We drive the hips and knees of a lifting suit with fans of air bags. Your part is the leaf between two bags. Eight leaves swing on one 8 mm pin, with nine bags between and outside them.

Measured from the pin's axis:
- the bags lie from 46 to about 190 mm out in the open fan, and to about 210 mm when they are empty and flat; they are cuffs 155 to 165 mm wide when flat, and may overhang the leaf;
- an elastic tape, 3 mm thick, is knotted to each leaf at 195 mm, on the centre line;
- along the pin there is 145.7 mm for all eight leaves together.

Neighbouring leaves open to 18.3° and shut to 2.3°. Both faces see the same pressure, 60 kPa in normal work. Nothing may pinch or cut a bag. Dry indoor use; 64 a year.

Equal pressure on both faces leaves little bending, so 1 mm of 5052-H32 will do, and it folds well. Laser cutting and two folds make it without a tool.

Eight leaves have to share one pin. I fold one ear up and the other down, so identical leaves nest when each is shifted 1.3 mm sideways. At 136 mm wide, eight take 136 + 7 × 1.3 = 145.1 mm of the 145.7.

The flat starts 28 mm from the pin. At 2.3° the leaves' middles are 1.1 mm apart there, just more than their thickness; much closer in, they would jam before the fan is shut. The 9 mm flanges stop at 43 mm, inside the bags' inner edge, so no bag gets caught between them. Beyond that the leaf is flat.

The tip has 10 mm corners and a small tongue with a 4 mm eye for the tape. Edges that meet the bags are brushed, those of the tongue and its eye too, since the empty bags lie over them.

The part in FreeCAD (millimetres):

```python
"""Leg fan plate."""

import math
import FreeCAD as App
import Part
from FreeCAD import Vector

LEAF_T = 1
LEG_LEAF = dict(width=136, heel=28, root=45, tip=190, ear=8, pin=8, flange=9)    # the flanges run from heel to 2 mm short of root, and the bags begin beyond root
LEAF_PLAY, CORD_OUT, CORD_HOLE = 0.2, 5, 4


def polar(r, angle, x=0, y=0):
    return Vector(x + r * math.cos(math.radians(angle)), y + r * math.sin(math.radians(angle)), 0)


def belt(*wheels):
    """The outline of a belt laid anticlockwise round circles (x, y, r); r is 0 at a corner and negative in a hollow."""
    pairs = list(zip(wheels, wheels[1:] + wheels[:1]))
    normals = [math.degrees(math.atan2(b[1] - a[1], b[0] - a[0]) - math.acos((a[2] - b[2]) / math.dist(a[:2], b[:2]))) for a, b in pairs]
    edges = []
    for k, (a, b) in enumerate(pairs):
        if a[2]:
            wrap = (normals[k] - normals[k - 1]) % 360 - 360 * (a[2] < 0)
            edges.append(Part.Arc(*[polar(a[2], normals[k - 1] + wrap * part, *a[:2]) for part in (0, 0.5, 1)]).toShape())
        edges.append(Part.LineSegment(polar(a[2], normals[k], *a[:2]), polar(b[2], normals[k], *b[:2])).toShape())
    return Part.Face(Part.Wire(edges))


def leaf_blade(half, start, tip):
    """The flat of a fan's plate, with the eye for the tape."""
    outline = belt((-half, start, 0), (half, start, 0), (half - 10, tip - 10, 10), (15, tip + 6, -6), (0, tip + CORD_OUT - 2, 8), (-15, tip + 6, -6), (10 - half, tip - 10, 10))
    blade = outline.translated(Vector(0, 0, -LEAF_T / 2)).extrude(Vector(0, 0, LEAF_T))
    return blade.cut(Part.makeCylinder(CORD_HOLE / 2, 3 * LEAF_T, Vector(0, tip + CORD_OUT, -1.5 * LEAF_T)))


def fan_plate(width, heel, root, tip, ear, pin, flange):
    """A thin leaf with one ear folded up and one down, so that the leaves nest on their pin; where the bags lie it is flat, and they may overhang it."""
    x, fold = (width - LEAF_T) / 2, 1.5 * LEAF_T
    bend = x - fold

    # The edge view of the bent sheet, left flange up and right flange down
    profile = belt((-x - LEAF_T / 2, flange, 0), (-bend, fold, 2 * LEAF_T), (bend, -fold, -LEAF_T), (x - LEAF_T / 2, -flange, 0),
                   (x + LEAF_T / 2, -flange, 0), (bend, -fold, 2 * LEAF_T), (-bend, fold, -LEAF_T), (-x + LEAF_T / 2, flange, 0))
    profile.rotate(Vector(0, 0, 0), Vector(1, 0, 0), 90)
    profile.translate(Vector(0, root - 2, 0))
    sheet = profile.extrude(Vector(0, -(root - 2 - heel), 0))

    blade = leaf_blade(bend, heel, tip)

    # The ear is drawn flat, then stood up with its length along Y and its height along Z
    lug = belt((0, 0, ear), (heel - 2, fold, 0), (heel, fold, 0), (heel, flange, 0)).extrude(Vector(0, 0, LEAF_T))
    lug = lug.cut(Part.makeCylinder((pin + LEAF_PLAY) / 2, 3 * LEAF_T, Vector(0, 0, -LEAF_T)))
    upright = App.Rotation(Vector(0, 1, 0), Vector(0, 0, 1), Vector(1, 0, 0), "XYZ")
    left = lug.transformed(App.Placement(Vector(-x - LEAF_T / 2, 0, 0), upright).toMatrix())
    right = left.rotated(Vector(0, 0, 0), Vector(0, 1, 0), 180)

    return sheet.multiFuse([blade, left, right]).removeSplitter()


def make_leg_fan_plate():
    return fan_plate(**LEG_LEAF)


result = make_leg_fan_plate()
Part.show(result)
```
